On a toy robot's axles this piece spaces each wheel from the chassis and turns with it, and a fifth one serves as a spacer in the neck: 250,000 a year in all. From the face that runs against the chassis bracket, which has a 4.3 mm hole, the wheel's web bears on the other end at 13 mm; a 4 mm axle passes through, and the wheel offers a hexagonal socket 5.7 mm deep, 6.04 mm across flats at the web and opening at 0.5° a side, with up to 4 N of load. In the neck it is clamped between 7 mm nuts on an M4 screw and must centre a spring of 9.9 mm inside diameter.

Two diameters do the work. The collar, 9.6 across and 4 long, can't enter the bracket's hole and gives it a broad face to run on. In the neck the same collar centres the spring with 0.15 a side.

The shank is a hexagon, 6.0 across flats at the collar and 5.84 at the tip. It follows the socket's 0.5° taper, so the play is 0.2 along the whole engagement and the wheel slides on by hand.

The bore is 4.2 at the tip and opens to 4.4 at the collar, so its pin draws out. Bore and hexagon taper together, which keeps the wall at 0.8 over each flat.

PP runs dry on plated steel, and 4 N is little for it. The mould parts at the collar's shoulder, and small chamfers lead in the axle and the wheel.

The part in CadQuery (millimetres):

```python
"""Hub sleeve. A collar on z = 0 and a hexagon shank that slides into the wheel."""

import math

import cadquery as cq

DRAFT = 1
LEAD_IN = 0.3
COLLAR_D = 9.6
COLLAR_L = 4
COLLAR_EDGE = 0.4
SLEEVE_L = 13
SLEEVE_AF = 6
SLEEVE_DRAFT = 0.5
SLEEVE_BORE = 4.2  # at the tip; it slides on the axle

collar_foot_r = COLLAR_D / 2 - COLLAR_L * math.tan(math.radians(DRAFT))
collar = (
    cq.Workplane("XZ")
    .polyline([(0, 0), (collar_foot_r, 0), (COLLAR_D / 2, COLLAR_L), (0, COLLAR_L)])
    .close()
    .revolve(360, (0, 0, 0), (0, 1, 0))
    .faces("<Z")
    .edges()
    .fillet(COLLAR_EDGE)
)
shank = (
    cq.Workplane("XY", origin=(0, 0, COLLAR_L))
    .polygon(6, SLEEVE_AF / math.cos(math.pi / 6))
    .extrude(SLEEVE_L - COLLAR_L, taper=SLEEVE_DRAFT)
    .faces(">Z")
    .edges()
    .chamfer(LEAD_IN)
)

# The bore widens towards z = 0 and ends in a lead-in.
bore_slope = math.tan(math.radians(SLEEVE_DRAFT))
bore_foot_r = SLEEVE_BORE / 2 + SLEEVE_L * bore_slope
bore = (
    cq.Workplane("XZ")
    .polyline(
        [
            (0, 0),
            (bore_foot_r + LEAD_IN, 0),
            (bore_foot_r - LEAD_IN * bore_slope, LEAD_IN),
            (SLEEVE_BORE / 2, SLEEVE_L),
            (0, SLEEVE_L),
        ]
    )
    .close()
    .revolve(360, (0, 0, 0), (0, 1, 0))
)

result = collar.union(shank).cut(bore)
```
